At the top of a satellite model's sensor mast is a nylon head with a sloping face. A round metal tip stands on that face, and between the two goes the part wanted here: a bright plate that looks like a small reflector and keeps the tip from biting into the nylon.

Measure from the centre of the tip, in the plane of the face:
- An M4 stud passes through at (0, 0) and pulls the tip down on the plate.
- The tip's foot is 25 mm across.
- The nylon face runs from x = −27 to 37 and from y = −30 to 48. The plate must not overhang it, since visitors can reach it.
- A hand may push the tip sideways with 100 N, 49 mm above the plate.
- It should shine like a mirror. Two a year.

This is a flat plate with one hole, so I laser-cut it from 1.5 mm 5052 sheet, deburr it and polish it. Polished aluminium gives the shine without plating.

It is 62 by 56 mm with 2 mm corners. Its centre lies 5 mm to one side of the hole, because the nylon face does too, and this leaves 1 mm of nylon showing on either side and about 2 mm at the near edge. No metal edge overhangs where fingers go.

The hole is 4.5 mm, free for the M4 stud. When a hand pushes the tip, it pivots on the rim of its foot and pulls the stud with 100 × 49 / 12.5 = 390 N. The rim then presses on metal, which spreads the force over the nylon below.

The part in build123d (millimetres):

```python
"""Mast plate."""

from build123d import *

CLEAR = {4: 4.5, 5: 5.5, 6: 6.6, 10: 11}
MAST_PLATE, MAST_TIP_AT = (62, 56, 1.5), (-5, -9)
DOWN = (Align.CENTER, Align.CENTER, Align.MAX)


def holes(places, d, depth):
    with Locations(*places):
        Cylinder(d / 2, depth, align=DOWN, mode=Mode.SUBTRACT)


with BuildPart() as part:
    with BuildSketch(), Locations((-MAST_TIP_AT[0], 0)):
        RectangleRounded(*MAST_PLATE[:2], 2)
    extrude(amount=MAST_PLATE[2])
    holes([(0, 0, MAST_PLATE[2])], CLEAR[4], MAST_PLATE[2])

result = part.part
```
